- Outer half of the chest band that holds a wearer upright in a walking exoskeleton.
- Datum: the wearer's middle plane and the hip axis. The band's centre is 218 mm above that axis.
- It is riveted to the outer face of a metal side wing, 175.5 mm to the right. Three 4 mm rivets stand 32 mm behind the axis, 32 mm apart in height.
- It runs forward, round the chest and across to the left, over the other half of the band and the hook tape, which is sewn under this strap. Their front lies 110.5 mm ahead of the axis and is flat to 82 mm on either side of the middle.
- A panel 266 mm wide and 100 mm high is sewn on its front, centred.
- A side tab of cloth, 2 mm thick, 88 mm high and 155 mm long, is sewn on its outer face from the rear end forward. The rivets go through both, with their washers on the tab.
- Both hips at peak torque push the trunk with 200 N m.
- The band must let out by 120 mm and still close. Worn over clothes; 50 a year.

The trunk's push at the band is 200 / 0.218 = 920 N, or 460 N on each side. Three rivets share that, 153 N each, which loop-faced webbing takes with washers under the heads.

The strap is 3 mm thick and 104 mm wide, so the panel keeps a 2 mm border above and below. It starts 20 mm behind the rivets to leave cloth against tearing. From there it runs forward, turns on a 95 mm radius and crosses the flat front. It ends 26° round the far side, on a 100 mm radius, level with the panel's edge.

That makes about 437 mm, cut hot to length so the ends don't fray. It laps the other half by more than 250 mm; let out by 120 mm, over 130 mm remain to close on. The corners are rounded to 8 mm, so they don't catch and peel. The only holes are the three for the rivets, 4.2 mm.

CAD program (FreeCAD, mm):

```python
"""Right chest strap. z = 0 is the band's middle, 218 mm above the hip axis; the wearer faces -y, and his right is -x."""

import math
import FreeCAD as App
import Part
from FreeCAD import Vector


def polar(radius, angle):
    return Vector(radius * math.cos(math.radians(angle)), radius * math.sin(math.radians(angle)), 0)


STRAP_T = 3
SHELL_T = 3
TAPE_T = 2
RIVET_HOLE = 4.2
WING_X = 174
WING_Z = 250
BAND_Z = 218
BAND_W = 104
BAND_FRONT = -112
BAND_R = 95
BAND_RIVET_Y = 32
PANEL_W = 266

LAP = STRAP_T + TAPE_T
BAND_X = WING_X + (SHELL_T + STRAP_T) / 2
BAND_FRONTS = {-1: BAND_FRONT, 1: BAND_FRONT + LAP}  # the right strap laps 250 mm over the left; the band can be taken in or let out by 120 mm

flat = BAND_X - BAND_R
angle = round(math.degrees(math.asin((PANEL_W / 2 - flat - 9) / BAND_R)))


def trail(by):
    """The lines and arcs from the wing, across the chest, to the free end, `by` outside the strap's middle."""
    z = -BAND_W / 2
    right = Vector(-flat, BAND_FRONTS[-1] + BAND_R, z)
    left = Vector(flat, BAND_FRONTS[1] + BAND_R, z)
    r_right, r_left = BAND_R + by, BAND_R + LAP + by

    start = Vector(-BAND_X - by, BAND_RIVET_Y + 20, z)
    a, b, c = [right + polar(r_right, t) for t in (180, 225, 270)]
    d, e, f = [left + polar(r_left, t) for t in (270, 270 + angle / 2, 270 + angle)]
    end = f + polar(9, angle)
    edges = [
        Part.LineSegment(start, a).toShape(),
        Part.Arc(a, b, c).toShape(),
        Part.LineSegment(c, d).toShape(),
        Part.Arc(d, e, f).toShape(),
        Part.LineSegment(f, end).toShape(),
    ]
    return edges, start, end


# The section of the bent strap
outer, outer_start, outer_end = trail(STRAP_T / 2)
inner, inner_start, inner_end = trail(-STRAP_T / 2)
section = Part.Wire([
    *outer,
    Part.LineSegment(outer_end, inner_end).toShape(),
    *inner[::-1],
    Part.LineSegment(inner_start, outer_start).toShape(),
])
strap = Part.Face(section).extrude(Vector(0, 0, BAND_W))

# The corners of its two ends: the only edges as long as the strap is thick
corners = [e for e in strap.Edges if abs(e.Length - STRAP_T) < 1e-4]
strap = strap.makeFillet(8, corners)

# Band rivets
rivets = [
    Part.makeCylinder(RIVET_HOLE / 2, 2 * LAP, Vector(-(BAND_X + STRAP_T / 2 + TAPE_T), BAND_RIVET_Y, z), Vector(1, 0, 0))
    for z in (BAND_Z - WING_Z, 0, WING_Z - BAND_Z)
]

result = strap.cut(rivets)
Part.show(result)
```
